A pump motor stands in a dry box under water, and its shaft passes the box's roof. This part carries the shaft's seals there and leads about 12 W of motor heat into the water. Datum: the motor's flange face, upward positive.

- Motor: centring spigot 22 mm across and 3 mm high; shaft 8 mm, 3,000 rpm.
- Seals: two, each 8 × 22 × 7 mm, one above the other.
- Roof: from 10.5 to 14 mm, with a hole of 32.3 mm. Under it a collar, 38.3 mm inside, surrounds the part.
- The motor's flange is screwed up to fixed stops, so these heights hold.
- The joint between part and roof must be tight at 3 m depth.
- The propeller's hub begins at 30 mm.
- Chlorinated or salt water above the roof.
- 20,000 a year.

Heat decides the material: a plastic housing would insulate the motor. Aluminium 6061 conducts well, and turning gives true seats for seals and spigot. Anodising protects it from pool water.

The foot is 38 mm across and sits on the motor's flange inside the collar. A recess of 22.08 mm, 4 mm deep, centres it on the spigot, so seals and shaft share one axis.

Above a step at 8.5 mm the nose is 32 mm across and passes the roof. An O-ring of 2.5 mm cord lies on the step. The roof is 2 mm above it, which squeezes the cord by 20 %.

The seals fill a 22 mm bore, 14 mm deep from the top, and rest on a shoulder with a 16 mm hole. The nose ends at 21 mm, so 7 mm of it stands in the water to shed heat, 9 mm clear of the propeller.

CAD program (build123d, mm):

```python
"""Seal housing. Carries the pump's two lip seals and leads the motor's heat out into the water; z = 0 lies on the motor's flange."""

from build123d import *

PUMP_SEAL = 22
PUMP_SEAL_W = 7
COOLER_FOOT, COOLER_D, COOLER_BORE, COOLER_STEP, COOLER_L = 38, 32, 16, 8.5, 21  # the pump's seal housing
PUMP_PILOT, COOLER_PLAY, COOLER_SPIGOT = 22, 0.08, 4  # and its centring on the motor

foot, r, bore, seal, centring = COOLER_FOOT / 2, COOLER_D / 2, COOLER_BORE / 2, PUMP_SEAL / 2, (PUMP_PILOT + COOLER_PLAY) / 2
outside = [(foot - 0.3, 0), (foot, 0.3), (foot, COOLER_STEP - 0.3), (foot - 0.3, COOLER_STEP), (r, COOLER_STEP), (r, COOLER_L - 1), (r - 1, COOLER_L)]
inside = [(seal + 0.6, COOLER_L), (seal, COOLER_L - 0.6), (seal, COOLER_L - 2 * PUMP_SEAL_W), (bore, COOLER_L - 2 * PUMP_SEAL_W), (bore, COOLER_SPIGOT), (centring, COOLER_SPIGOT), (centring, 0.5), (centring + 0.5, 0)]
with BuildPart() as housing:
    with BuildSketch(Plane.XZ):
        Polygon(*outside, *inside, align=None)
    revolve(axis=Axis.Z)

result = housing.part
```
